A drive unit is slid by hand round a fixed, hard-anodised aluminium track, and this part is the foot-side half of the bearing between them; 300 are needed a year. Taking x from the track's mid-plane toward the foot, y across and z up from the drive's mounting plate, the track is 22 mm wide about x = 0, lies between radii 101 and 109 about an axis at z = 114, and has a 10 mm wide support on its inner face; the knee-side half meets this one at x = 0. At each end of the travel a 3 mm pin, through the support at radius 91.5 and 5 mm proud of it on each side, stops both halves at their shoulders. Two M4 screws enter the plate at x = 16.5, y = ±12.5 through steel sleeves of 7 mm diameter with 10 mm flanges, 17 mm above the plate, and the patient's push tips the joint across the track with 21 N m.

Acetal slides on anodised aluminium without grease, so the body is its own bearing. It is milled, as the curved groove is a simple cut and 300 pieces carry no mould.

The groove leaves 0.15 mm of play at each face of the track and 0.25 mm at its edge. A lip hooks 4.7 mm over the inner face and starts at x = 6.3, so the support passes 1.3 mm clear. 21 N m over about 17 mm between the bearing lines is 1.2 kN. On a lip 46 mm wide that is some 6 MPa, which acetal takes for short pushes.

The screw holes are reamed to 7 mm for the sleeves, which carry the screws' preload in place of the plastic. Their seats are slots open to the foot side, so a plain end mill reaches them. The outer corners and shoulders are rounded at about 10 mm for the hand. The stop pins are placed to suit the shoulders' 10 mm, so that radius can't change alone.

CAD program (FreeCAD, mm):

```python
"""Carriage cap."""

import FreeCAD as App
import Part
from FreeCAD import Vector

SIDES = (-1, 1)  # near, far
TRACK_R, TRACK_T, TRACK_W = 105, 8, 22
TRACK_IN, TRACK_OUT = TRACK_R - TRACK_T / 2, TRACK_R + TRACK_T / 2
CASE_Z = -122  # the plate's underside, from the track's axis
PLATE_T = 8
CARRIAGE_Z = CASE_Z + PLATE_T
CARRIAGE_HALF, CARRIAGE_H, CARRIAGE_L, CARRIAGE_ROUND, CARRIAGE_CORNER, CARRIAGE_PLAY = 23, 26, 24, 10, 10.5, 0.15  # length of each half
CARRIAGE_GROOVE, CARRIAGE_LIP = TRACK_W / 2 + 0.25, 6.3  # the lips hook over the track's edges, and the track's support passes between them
CARRIAGE_SCREW_X, CARRIAGE_SCREW_Y, CARRIAGE_SEAT_Z, CARRIAGE_SEAT_D = 16.5, 12.5, 17, 10.5
SPACER_D = 7
CARRIAGE_SCREW_HOLES = [Vector(CARRIAGE_SCREW_X, s * CARRIAGE_SCREW_Y, CARRIAGE_SEAT_Z) for s in SIDES]


def bore_shape(d, depth, sink):
    """A through bore down from the origin, with its edge chamfered to the diameter sink."""
    r, edge = d / 2, sink / 2
    points = [(0, 1), (edge, 1), (edge, 0), (r, r - edge), (r, -depth), (0, -depth), (0, 1)]
    outline = Part.makePolygon([Vector(x, 0, z) for x, z in points])
    return Part.Face(outline).revolve(Vector(0, 0, 0), Vector(0, 0, 1), 360)


def slot(x0, x1, y, width):
    """A face along x, round at x0 and square at x1."""
    r = width / 2
    a, b = Vector(x0, y + r, 0), Vector(x0, y - r, 0)
    end = Part.Arc(a, Vector(x0 - r, y, 0), b).toShape()
    sides = Part.makePolygon([b, Vector(x1, y - r, 0), Vector(x1, y + r, 0), a])
    return Part.Face(Part.Wire([end] + sides.Edges))


def cut_track_groove(part):
    """Each half of the carriage opens toward -x, and takes one edge of the track."""
    along = Vector(1, 0, 0)
    groove = Part.makeCylinder(TRACK_OUT + CARRIAGE_PLAY, CARRIAGE_GROOVE, Vector(0, 0, -CARRIAGE_Z), along)
    lip = Part.makeCylinder(TRACK_IN - CARRIAGE_PLAY, CARRIAGE_GROOVE, Vector(CARRIAGE_LIP, 0, -CARRIAGE_Z), along)
    return part.cut(groove.cut(lip))


drilled = True

part = Part.makeBox(CARRIAGE_L, 2 * CARRIAGE_HALF, CARRIAGE_H, Vector(0, -CARRIAGE_HALF, 0))
corners = [e for e in part.Edges
           if e.CenterOfMass.x > CARRIAGE_L - 0.01 and abs(e.CenterOfMass.z - CARRIAGE_H / 2) < 0.01
           and abs(e.CenterOfMass.y) > CARRIAGE_HALF - 0.01]
part = part.makeFillet(CARRIAGE_CORNER, corners)
top = [e for e in part.Edges if e.CenterOfMass.z > CARRIAGE_H - 0.01 and e.CenterOfMass.x > 1]
part = part.makeFillet(CARRIAGE_ROUND, top)
part = cut_track_groove(part)
for side in SIDES:
    seat = slot(CARRIAGE_SCREW_X, 2 * CARRIAGE_L, side * CARRIAGE_SCREW_Y, CARRIAGE_SEAT_D)
    seat.translate(Vector(0, 0, CARRIAGE_SEAT_Z))
    part = part.cut(seat.extrude(Vector(0, 0, CARRIAGE_H - CARRIAGE_SEAT_Z)))
if drilled:
    for at in CARRIAGE_SCREW_HOLES:
        part = part.cut(bore_shape(SPACER_D, CARRIAGE_SEAT_Z, SPACER_D + 0.8).translated(at))

result = part.removeSplitter()
Part.show(result)
```
